An air gripper has two identical fingers, the second fitted upside down, and needs 2,000 of them a year. Each turns 18° out and 5° in on a pressed-in bush, 5.04 mm outside and 9.7 mm long, in a slot 10 mm high whose rear wall is 7.5 mm behind the pivot. The other pivot is 20 mm to the side. Midway between them a 4 mm hardened pin, 9.8 mm long, moves fore and aft and must swing both fingers; a 3 mm tongue carries it at mid-height. The pin pushes each finger with 110 N, or one alone with 220 N if the other is free, which means 92 N at the outer jaw screw. Customers' jaws fasten 14 and 24 mm in front of the pivot, with M3 screws from above or M4 from the side.

Both fingers must reach the same pin past the tongue, so each has an arm in the upper third of its height only. The arm is 3.3 mm thick and clears the tongue by 0.15 mm; turned over, the same piece passes below.

The fork is 4.05 mm wide for the 4 mm pin. Its closed end lies just past the pin, so a finger pushed home from the side stops with its bush almost on the pivot. With 220 N on 2.85 mm of pin the contact pressure is about 1,200 MPa, so I mill C45 bar, induction harden the fork and grind it. Blackening, kept oiled, slows rust.

The bar is 8 mm wide and 9.9 mm high. Its weakest section is at the bush, where 92 N × 24 mm gives under 40 MPa. The M3 jaw threads run right through with a countersink at both ends, so the finger that is turned over takes its screws from above too.

CAD program (build123d, mm):

```python
"""Finger. Origin on the pivot. The arm lies on top and points to -x; the other finger is this piece turned over."""

from build123d import *

M3 = (3, 0.5, 2.5)
M4 = (4, 0.7, 3.3)
MOUTH = 0.2  # countersink beyond a thread's major diameter, a side
LEAD_IN = 0.3
SLOT_H = 10
PIVOT_X = 10
PIN_D = 4
FINGER_L, FINGER_HEEL = 28, 6
FINGER_IN, FINGER_OUT = 3.5, 4.5
FINGER_H = SLOT_H - 0.1
HEEL_CHAMFER = 1.5
FINGER_EDGE, TIP_CHAMFER = 0.3, 0.3
JAW_HOLES = [4 - FINGER_L, 14 - FINGER_L]
ARM_L, ARM_FRONT, ARM_T, ARM_FILLET = 13, 7, 3.3, 2
ARM_ROOT, ARM_LEAD = 0.5, 0.5
FORK_W, FORK_LEAD = PIN_D + 0.05, 0.5
FORK_END = PIVOT_X - 0.1  # pushed home on the drive pin, the fork stops the finger at its pivot
BUSH_SEAT = 5


def through_hole(d, length, top, bottom=0):
    """The room of a through hole along z, with a countersink at its top, and at its bottom if one is given."""
    r, end = d / 2, length / 2
    lower = [(r + bottom, -end), (r, bottom - end)] if bottom else [(r, -end)]
    with BuildPart() as hole:
        with BuildSketch(Plane.XZ) as half:
            Polygon((0, -end), *lower, (r, end - top), (r + top, end), (0, end), align=None)
        revolve(half.sketch, Axis.Z)
    return hole.part


def finger_outline(arm):
    """The corners of the finger's bar, with its arm or without."""
    inner = [(-ARM_L, FINGER_HEEL), (-ARM_L, -ARM_FRONT), (-FINGER_IN, -ARM_FRONT)] if arm else [(-FINGER_IN, FINGER_HEEL)]
    tip = [(-FINGER_IN, TIP_CHAMFER - FINGER_L), (TIP_CHAMFER - FINGER_IN, -FINGER_L),
           (FINGER_OUT - TIP_CHAMFER, -FINGER_L), (FINGER_OUT, TIP_CHAMFER - FINGER_L)]
    return [*tip, (FINGER_OUT, FINGER_HEEL - HEEL_CHAMFER), (FINGER_OUT - HEEL_CHAMFER, FINGER_HEEL), *inner]


width = FINGER_IN + FINGER_OUT
seat, top_hole = through_hole(BUSH_SEAT, FINGER_H, LEAD_IN, LEAD_IN), through_hole(M3[0], FINGER_H, MOUTH, MOUTH)
side_hole = through_hole(M4[0], width, MOUTH)
with BuildPart() as finger:
    with BuildSketch() as outline:
        Polygon(*finger_outline(arm=True), align=None)
        fillet(outline.vertices().sort_by_distance((-FINGER_IN, -ARM_FRONT))[0], ARM_FILLET)
    extrude(amount=FINGER_H / 2, both=True)
    # Room under the arm for the rod's tongue and the other arm
    with BuildSketch(Plane.XZ), Locations((-FINGER_IN, FINGER_H / 2 - ARM_T)):
        RectangleRounded(ARM_L, FINGER_H, ARM_ROOT, align=Align.MAX)
    extrude(amount=FINGER_L / 2, both=True, mode=Mode.SUBTRACT)
    chamfer(finger.edges().filter_by(Axis.Y).group_by(Axis.X)[0].sort_by(Axis.Z)[0], ARM_LEAD)
    sides = finger.faces().sort_by(Axis.Z)
    chamfer(sides[0].edges() + sides[-1].edges(), FINGER_EDGE)
    # Fork for the drive pin, with a lead-in
    with BuildSketch(), Locations((-ARM_L, 0)):
        SlotCenterToCenter(2 * (ARM_L - FORK_END), FORK_W)
        RegularPolygon(FORK_W / 2 + FORK_LEAD, 4)
    extrude(amount=FINGER_H, mode=Mode.SUBTRACT)
    add(seat, mode=Mode.SUBTRACT)
    # Jaw threads, M3 from above and M4 through the gripping face
    with Locations(*[(0, y, 0) for y in JAW_HOLES]):
        add(top_hole, mode=Mode.SUBTRACT)
    with Locations(*[Location((FINGER_OUT - width / 2, y, 0), (0, -90, 0)) for y in JAW_HOLES]):
        add(side_hole, mode=Mode.SUBTRACT)

result = finger.part
```
